A cap hangs over the jets in the throat of a vacuum pump, and has to be kept cool. This part carries it from the wall, and leads its heat there.

Datum: x from the pump's axis toward the wall, y up from the middle of a cooled copper block in the wall.

- The block's flat face is at x = 200, 106 mm high and 30 mm wide, with M8 threads at y = ±45.
- The cap's flat top is at y = −17.25, centred on the axis, with a radius of 50 mm. It is to be brazed on.
- Up to 50 W; at most 20 K lost between the cap's edge and the foot.
- Gas comes from above through the 400 mm bore: shade as little as possible.
- Nothing above y = 80.
- The screws, with 16 mm washers, are put in by hand from inside the bore.
- High vacuum, oil vapour.
- 200 a year.

Heat wants a large section and the gas wants a narrow shadow, so I stand the bar on edge: 20 mm wide, and 62 mm high at the wall. It narrows to 48 mm at the cap's edge. Over 134 mm, with a mean section of 55 × 20 mm, copper gives 0.31 K/W, or 16 K at 50 W. Lying flat, the same bar would shade nearly three times as much.

Over the cap it tapers to a 12 mm tip, 40 mm past the axis, as less heat is left to carry there. Its flat underside gives a long brazed seat.

The foot is 104 mm high and 16 mm thick, and covers nearly the full height of the block's face. Two 9 mm holes lie above and below the rib, where a key can reach the screws. The inside corners have a radius of 5.5 mm: a milling cutter can make them, and the washers just clear them.

It is cut from plate and milled all round, then nickel-plated with the cap.

The model, in CadQuery:

```python
"""Cold bar."""

import cadquery as cq

BORE = 400
COIL_Z, COIL_PITCH, COIL_TURNS, COILS = 305, 30, 4.5, 4  # four lengths of 6 m, end to end
END_ANGLE = 15
WATER_ANGLE = 150
COLD_Z = 766
COLD_T = 3
COLD_FLAT = 50
BAR_T, BAR_H, BAR_TIP, BAR_FROM, BAR_R, BAR_HOLE, EAR_T, FOOT_L = 20, 62, 12, -40, 5.5, 9, 16, 104  # a rib on edge
CAP_ANGLE = 270
CAP_SLOTS = 3
COIL_WOUND = 360 * COIL_TURNS - 2 * END_ANGLE
COIL_RISE = COIL_PITCH * COIL_WOUND / 360
COIL_TOP = COIL_Z + COILS * COIL_RISE
CAP_BOSS_Z = COIL_TOP - COIL_PITCH * ((WATER_ANGLE - END_ANGLE - CAP_ANGLE) % 360 / 360 + (CAP_SLOTS - 1) / 2)
BAR_HOLES = [way * CAP_SLOTS * COIL_PITCH / 2 for way in (-1, 1)]


def cold_bar():
    """x runs from the pump's axis to the wall, and y upward from the middle of the cap boss."""
    wall, ear, seat = BORE / 2, BORE / 2 - EAR_T, COLD_Z + COLD_T - CAP_BOSS_Z
    roots = [(ear, BAR_H / 2), (COLD_FLAT, seat), (ear, -BAR_H / 2)]
    outline = [(wall, -FOOT_L / 2), (wall, FOOT_L / 2), (ear, FOOT_L / 2), roots[0], (COLD_FLAT, BAR_H / 2), (BAR_FROM, seat + BAR_TIP),
               (BAR_FROM, seat), *roots[1:], (ear, -FOOT_L / 2)]
    bar = cq.Workplane("XY").polyline(outline).close().extrude(BAR_T)
    root_edges = [bar.edges(cq.selectors.NearestToPointSelector((x, y, BAR_T / 2))).val() for x, y in roots]
    return bar.newObject(root_edges).fillet(BAR_R)


holes = (
    cq.Workplane("YZ", origin=(BORE / 2, 0, BAR_T / 2))
    .pushPoints([(y, 0) for y in BAR_HOLES])
    .circle(BAR_HOLE / 2)
    .extrude(-EAR_T)
)

result = cold_bar().cut(holes)
```
